This upright holds the left end of a liquid handler's X beam above the base. Heights are from the deck, depths from the housing's front plane.

The beam's end face takes four M4 screws, at depth/height 22/231, 73/231, 93/254 and 93/308. The deck, 2.66 mm thick, has 5.5 mm holes for M5 x 16 screws at depths 4, 66 and 128, in a line 13.5 mm outside the beam's end face; the deck itself ends 27 mm outside that face.

Sheet covers form a housing from depth 0 to 142 and height 152 to 348, with front corners of 18 mm radius. They run 3.5 mm past the beam's end and need their inside edges supported; allow 2 mm for sheet and play.

Piercing pulls up with 44 N, 364 mm in front of the housing; assume one upright takes it all. The X drive pushes sideways with 30 N at height 278, shared by two uprights. The probe must return within 0.5 mm. Wiped with ethanol; 400 a year.

Sway would allow a thinner plate. Half the drive's 30 N, 278 mm up, bends a 19 x 142 mm aluminium plate by 15 x 278³ / (3 x 69,000 x 81,000) = 0.02 mm, little against the 0.5 mm allowed. The foot sets the thickness: centred on the deck's holes, behind a 4 mm land, the plate is 2 x (13.5 - 4) = 19 mm thick. That leaves 7 mm of metal on each side of the M5 threads in the foot.

I mill it from 6061 plate, 348 mm tall. On the inner side a land stands 4 mm proud. The beam butts against it, and the covers wrap round its edge, which lies 2 mm inside their outer surface. The plate's upper front corner repeats their 18 mm radius.

Below the housing the front edge moves 14 mm forward. With a straight edge the front foot thread, at depth 4, would keep only 1.5 mm of metal. Piercing pulls the front foot screw with about 44 x 430 / 124 = 153 N, and it has over 13 mm of thread.

The beam's screws are countersunk, so the outside stays flush for wiping.

The part in CadQuery (millimetres):

```python
"""Left upright. X = 0 is midway between the two uprights, Y = 0 the housing's front plane, and Z = 0 lies 278 mm above the deck."""

import cadquery as cq

PITCH = {3: 0.5, 4: 0.7, 5: 0.8, 6: 1, 6.35: 0.907, 12: 1.5}
CORE = {3: 2.5, 4: 3.3, 5: 4.2, 6: 5, 6.35: 5.5, 12: 10.5}
CLEARANCE = {3: 3.4, 4: 4.5, 5: 5.5}
BASE_H, BASE_T = 40, 2.66
FOOT_H = 12
HOUSING_Z = 330
DEPTH, TOP, BOTTOM, NOSE_R = 142, 70, -126, 18
INSIDE, UPRIGHT_T, LAND = 269, 19, 4
COVER_GAP = 2
DECK, CREASE, KNEE, BULGE = FOOT_H + BASE_H - HOUSING_Z, -165, -208, 14
WEB = 89
WEB_T = 8
BEAM_PORTS = [(22, -47), (73, -47), (WEB + WEB_T / 2, -24), (WEB + WEB_T / 2, 30)]

inner, outer = -INSIDE, -INSIDE - UPRIGHT_T
middle = (inner + outer) / 2

upright = (
    cq.Workplane("YZ", origin=(inner, 0, 0))
    .polyline([(DEPTH, TOP), (0, TOP), (0, CREASE), (-BULGE, KNEE), (-BULGE, DECK), (DEPTH, DECK)])
    .close()
    .extrude(-UPRIGHT_T)
)
for y, z, r in ((0, TOP, NOSE_R), (0, CREASE, 10), (-BULGE, KNEE, 60)):
    upright = upright.edges(cq.selectors.NearestToPointSelector((middle, y, z))).fillet(r)

# the covers wrap round it
land = (
    cq.Workplane("YZ", origin=(inner, DEPTH / 2, (TOP + BOTTOM) / 2))
    .rect(DEPTH - 2 * COVER_GAP, TOP - BOTTOM - 2 * COVER_GAP)
    .extrude(LAND)
    .edges("|X and <Y")
    .fillet(NOSE_R - COVER_GAP)
    .edges("|X and >Y")
    .fillet(3)
)
upright = upright.union(land)

# Clearance holes, countersunk for the beam screws' heads
upright = (
    upright.copyWorkplane(cq.Workplane("ZY", origin=(outer, 0, 0)))
    .pushPoints([(z, y) for y, z in BEAM_PORTS])
    .cskHole(CLEARANCE[4], 2 * 1.12 * 4, 90)
)

# Threads for the upright screws
thread_depth = 16 - BASE_T + 1.5 * PITCH[5]
for d, depth in ((5, thread_depth), (CORE[5], thread_depth + 2 * PITCH[5])):
    upright = upright.cut(
        cq.Workplane("XY", origin=(middle, 0, DECK))
        .pushPoints([(0, y) for y in (4, 66, 128)])
        .circle(d / 2)
        .extrude(depth)
    )

result = upright
```
